A robot's turntable needs a last stop at both ends of its swing, for when the controller fails. The stop stands in a cast-iron base, in a bore of 25 H7, 32 mm deep and vented below by an 8 mm hole, at the floor of a slot 60 mm long in the direction of the blow, 36 mm wide and 28 mm deep. A urethane sleeve, 25.2 mm inside, 35 mm outside and 40 mm high, stands on that floor round the stop and must not climb off. A steel striker hits between 30 and 46 mm above the floor, and the stop must end below 46 mm. A crash brings 330 J from either side; the force should stay under about 40 kN to spare the drive. The stop may be renewed afterwards. 1,500 are needed a year.

A stiff stop would pass the whole blow to the base and the drive, so I let this one bend. It is turned from mild steel S235 and left soft. With a flow stress of about 350 MPa, the 25 mm section bends at the slot's floor under 25³ / 6 × 350 = 0.91 kN m. With the blow some 35 mm up, it gives way at about 26 kN. As it leans, the striker's lower edge, 30 mm above the floor, bears on the sleeve, 17.5 mm from the pin's axis. At 21° that is only (30 − 17.5 sin 21°) / cos 21° = 25.4 mm along the pin from the bend, and the force rises to 0.91 / 0.0254 = 36 kN, still under 40 kN. Absorbing 330 J takes 330 / 910 = 0.36 rad, or 21°, for which the slot has room.

The shank is 25.045 mm, a press fit over about 29 mm of the bore. Its first millimetre is 24.6 mm, followed by a 2 mm cone, so that it starts straight. A head of 27 mm, 2 mm thick, keeps the sleeve down. The pin ends 42 mm above the floor. Being round, it works the same from both sides.

CAD program (CadQuery, mm):

```python
"""Stop pin, upright on the z axis. The slot's floor lies at z = 96, and the bore's at z = 64."""

import cadquery as cq

LEAD_IN = 0.5

pin, head = 25, 27
foot, neck, top = 64, 136, 138

foot_r = (pin - 0.4) / 2
pin_r = (pin + 0.045) / 2
head_r = head / 2

# Corners (radius, level). Edges that stand out are chamfered.
corners = [
    (0, foot),
    (foot_r - LEAD_IN, foot),
    (foot_r, foot + LEAD_IN),
    (foot_r, foot + 1),
    (pin_r, foot + 3),
    (pin_r, neck),
    (head_r - LEAD_IN, neck),
    (head_r, neck + LEAD_IN),
    (head_r, top - LEAD_IN),
    (head_r - LEAD_IN, top),
    (0, top),
]

result = cq.Workplane("XZ").polyline(corners).close().revolve(360, (0, 0, 0), (0, 1, 0))
```
